Design the pressure vessel of a small single-acting lift cylinder for a 1.5 t pallet truck; 300 a year. Heights are from the top of the deck it stands on.

- Deck: 19 mm steel with a 62.6 mm hole and four M8 threads on an 80 mm circle around it.
- Ram: 45 mm, with a collar 49 mm across and 10 mm tall at its foot. Retracted, the foot rests at −100 mm. The stroke is 115 mm.
- Gland: carries the rod seal and guide rings. It seats at +35 mm, with a spigot 53 mm across and 10 mm long that has an O-ring. Its four M8 screws pass down into the deck.
- Hose elbow: G1/4 with a 20.6 mm bonded washer, entering from the side above the deck, midway between two screws.

The relief valve opens at 12 MPa. The ram's full thrust, 19 kN, goes into the deck.

Everything here is round about one axis, so the barrel is turned in one piece from C45, with no weld to leak. The closed bottom saves a second seal.

A 98 mm flange, 35 mm thick, rests on the deck and passes the thrust into it. Below it the body is 62 mm across and drops through the 62.6 mm hole. The bore is 53 mm, which leaves a 4.5 mm wall: 12 × 53 / (2 × 4.5) = 71 MPa at the relief pressure. The floor is 13 mm thick.

The ram seals in the gland, so the bore needs no honing. Only its top must be smooth, with a lead-in chamfer, for the gland's O-ring. Oil passes the ram's collar through a 2 mm gap all round.

The port sits 12 mm above the deck. There it clears the deck below and ends 6 mm under the gland's spigot. A 22 mm spot face gives the bonded washer a flat seat on the round flange. The nearest two of the four 9 mm holes lie 45° to either side of it.

CAD program (FreeCAD, mm):

```python
"""Cylinder barrel."""

import FreeCAD as App
import Part
from FreeCAD import Vector
from math import cos, radians, sin

CLEAR = {3: 3.4, 4: 4.5, 5: 5.5, 6: 6.6, 8: 9, 10: 11, 12: 13.5}
LIFT = 115
BARREL_BORE = 53
BARREL_HEAD = 35
GLAND_SPIGOT = 10
RAM_COLLAR = 10
BARREL_FLOOR = BARREL_HEAD - GLAND_SPIGOT - LIFT - RAM_COLLAR
PORT_Z = 12
PORT_FACE = 47
PORT_SPOT = 22
X, Z = Vector(1, 0, 0), Vector(0, 0, 1)


def turned(profile):
    """A profile of (radius, z) revolved about Z."""
    points = [Vector(radius, 0, z) for radius, z in profile]
    face = Part.Face(Part.makePolygon(points + points[:1]))
    return face.revolve(Vector(0, 0, 0), Z, 360)


def circle_of(count, d, start=0):
    return [(d / 2 * cos(radians(start + 360 * k / count)), d / 2 * sin(radians(start + 360 * k / count))) for k in range(count)]


G14 = 13.157  # port G1/4


def make_cylinder_barrel():
    r, low = BARREL_BORE / 2, BARREL_FLOOR - 13
    part = turned([(0, low), (30, low), (31, low + 1), (31, 0), (49, 0), (49, BARREL_HEAD), (r + 1, BARREL_HEAD), (r, BARREL_HEAD - 2), (r, BARREL_FLOOR), (0, BARREL_FLOOR)])
    for x, y in circle_of(4, 80, 45):
        part = part.cut(Part.makeCylinder(CLEAR[8] / 2, BARREL_HEAD, Vector(x, y, 0), Z))
    part = part.cut(Part.makeCylinder(G14 / 2, 50, Vector(0, 0, PORT_Z), X))
    part = part.cut(Part.makeCylinder(PORT_SPOT / 2, 50 - PORT_FACE, Vector(PORT_FACE, 0, PORT_Z), X))  # spot face ISO 1179-1
    return part


result = make_cylinder_barrel()
Part.show(result)
```
